Behind a robot's connector plate lies a cast-iron box full of wiring, and the joint between them must keep out dust and splashes in feed and cement plants. The steel plate measures 304 by 146 mm and is 4 mm thick; from its centre, the box's mouth reaches 132 mm to each side, 51 up and 57 down, and eight M6 screws pass at 141 and 47 mm to each side, 65 above and below. The box's face is left as cast, the plate comes off now and then for service, and 300 joints are made a year.

An O-ring would need a milled face and a groove. A flat sheet of soft NBR, 50 Shore A and 2 mm thick, follows the cast skin as it is. The screws press it to about 1.7 mm, a squeeze of 15%, which a 4 mm plate can hold between screws at most 94 mm apart along its long sides. On the short sides it can't with the corner screws alone, as these stand 130 mm apart. Even if the rubber slips freely, 15% on a strip 20 mm wide takes about 7.5 N/mm. That push fades as the plate gives way, but it would still bow the 40 mm of plate beside the socket cut-outs by some 0.24 mm of the 0.3 mm squeeze. The 3% left at mid-height would be too little to follow a cast skin, so dust could get in there. So the gasket has two more holes, 141 mm to each side at mid-height, for a screw in the middle of each short side. Over the 65 mm that remain between screws the plate bows by less than 0.04 mm, which leaves 13% of squeeze. The gasket is fitted with a smear of grease, so that the rubber does slip; NBR stands it. The plate's designer is asked for two more 6.6 mm holes and screws at the same places, and the box's designer for two more M6 threads behind them, like the other eight. Both must have them before any are made, as without these two screws dust can still get in at the short sides.

It has the plate's outline, 304 by 146, so it is easy to line up. The window is 264 by 114 mm and leaves strips of 20 mm at the sides and 16 above and below. The ten screw holes are 6.6 mm, with at least 4.7 mm of rubber on either side of each.

Laser cutting takes it straight from the sheet; 300 a year don't call for a punching die.

CAD program (build123d, mm):

```python
"""Plate gasket."""

from build123d import *

def corners(x, y):
    return (x, y), (-x, y), (-x, -y), (x, -y)


GASKET = 2
CLEAR = {3: 3.4, 4: 4.5, 5: 5.5, 6: 6.6, 8: 9, 10: 11, 12: 13.5, 16: 17.5, 20: 22}
BOX_MOUTH = (264, 126)
BOX_SILL = 18
PLATE_SIZE = (304, 146)
PLATE_HEIGHT = 75
PLATE_HOLES = corners(141, 65) + corners(47, 65) + ((141, 0), (-141, 0))  # the last two keep the plate from bowing at its short sides

with BuildPart() as gasket:
    with BuildSketch():
        RectangleRounded(*PLATE_SIZE, 8)
        RectangleRounded(BOX_MOUTH[0], 2 * (PLATE_HEIGHT - BOX_SILL), 4, mode=Mode.SUBTRACT)
        with Locations(*PLATE_HOLES):
            Circle(CLEAR[6] / 2, mode=Mode.SUBTRACT)
    extrude(amount=GASKET)

result = gasket.part
```
